Air at up to 7 bar moves this piston 9.7 mm up and down in a greased 22.225 mm bore to work a gripper, and 600 are needed a year. Heights count from the end of its 7.94 mm steel rod with the piston up: a flat cap that stops it lies 3.8 mm above, the bore starts to widen for air ports 0.45 mm below, and the cylinder's floor is 16.5 mm below; an M4 x 10 countersunk screw enters the rod from above. It must carry an 18 x 12 x 3 mm ring magnet for switches outside the cylinder, an O-ring 19.5 x 1.5 against the bore, another of 7.5 x 1 round the rod, and a 2.5 x 1 mm guide strip that takes up to 160 N sideways.

After its 9.7 mm travel the piston has 6.8 mm left below the rod's end, so its underside sits 6.5 mm down and stops 0.3 mm clear of the floor. The main seal must stay in the true bore, so its groove is centred 1.3 mm below the rod's end. The guide strip lies beneath it.

The disc is 21.9 mm across, 0.16 mm clear of the bore all round, and only strip and seal touch. A 19.55 mm groove squeezes the sliding O-ring by 11 per cent, to keep its drag low. A 12 mm boss meets the cap and leaves a ring of space for the air to start in. The screw's head sinks into it.

The underside holds the magnet's seat and the rod's socket, with a groove so that no air leaks past the screw. I turn the part from 6061-T6, with outside, grooves and socket in one chucking, which keeps them concentric, and anodise it.

The part in OpenSCAD (millimetres):

```openscad
// Piston.
// A disc with a stop boss above, and the magnet's seat and the rod's socket below; the rod side is z = 0

$fn = 96;

INCH = 25.4;
LEAD = 0.3;
PLAY = 0.1;  // of the guide strip across the bore, as cut; the coats take up about half of it
BORE = 0.875 * INCH;
ROD = 8;
CORD = 1.5;
GROOVE_W = 2;
PISTON_GROOVE = 19.55;
SOCKET_GROOVE = 9.5;
SOCKET_GROOVE_W = 1.3;
SOCKET_SEAL_Z = 4.65;
PISTON_D = 21.9;
PISTON_T = 7.4;
PISTON_LAND = 0.8;
PISTON_LEAD = 0.4;
BAND_T = 1;
BAND_GROOVE_W = 2.6;
BOSS_D = 12;
BOSS_H = 2.9;
MAGNET_OD = 18;
MAGNET_T = 3;
GLUE = 0.1;
SOCKET_Z = 6.5;  // where the rod ends
PISTON_HOLE = 4.5;
PISTON_SINK = 9.4;
MAGNET_SEAT_D = MAGNET_OD + GLUE;
MAGNET_SEAT_H = MAGNET_T + GLUE;
BAND_GROOVE = BORE - PLAY - 2 * BAND_T;
BAND_Z = PISTON_LAND + BAND_GROOVE_W / 2;
PISTON_H = PISTON_T + BOSS_H;
PISTON_SEAL_Z = 2 * PISTON_LAND + BAND_GROOVE_W + GROOVE_W / 2;

module groove(root, z, width) {
    translate([root / 2, z - width / 2])
        square([CORD, width]);
}

module piston() {
    r = PISTON_D / 2;
    seat = MAGNET_SEAT_D / 2;
    socket = ROD / 2;

    rotate_extrude()
        difference() {
            polygon([
                [seat + LEAD, 0],
                [r - PISTON_LEAD, 0],
                [r, PISTON_LEAD],
                [r, PISTON_T - LEAD],
                [r - LEAD, PISTON_T],
                [BOSS_D / 2, PISTON_T],
                [BOSS_D / 2, PISTON_H - LEAD],
                [BOSS_D / 2 - LEAD, PISTON_H],
                [PISTON_SINK / 2, PISTON_H],
                [PISTON_HOLE / 2, PISTON_H - (PISTON_SINK - PISTON_HOLE) / 2],
                [PISTON_HOLE / 2, SOCKET_Z],
                [socket, SOCKET_Z],
                [socket, MAGNET_SEAT_H + LEAD],
                [socket + LEAD, MAGNET_SEAT_H],
                [seat, MAGNET_SEAT_H],
                [seat, LEAD]
            ]);
            groove(BAND_GROOVE, BAND_Z, BAND_GROOVE_W);
            groove(PISTON_GROOVE, PISTON_SEAL_Z, GROOVE_W);
            translate([0, SOCKET_SEAL_Z - SOCKET_GROOVE_W / 2])
                square([SOCKET_GROOVE / 2, SOCKET_GROOVE_W]);
        }
}

piston();
```
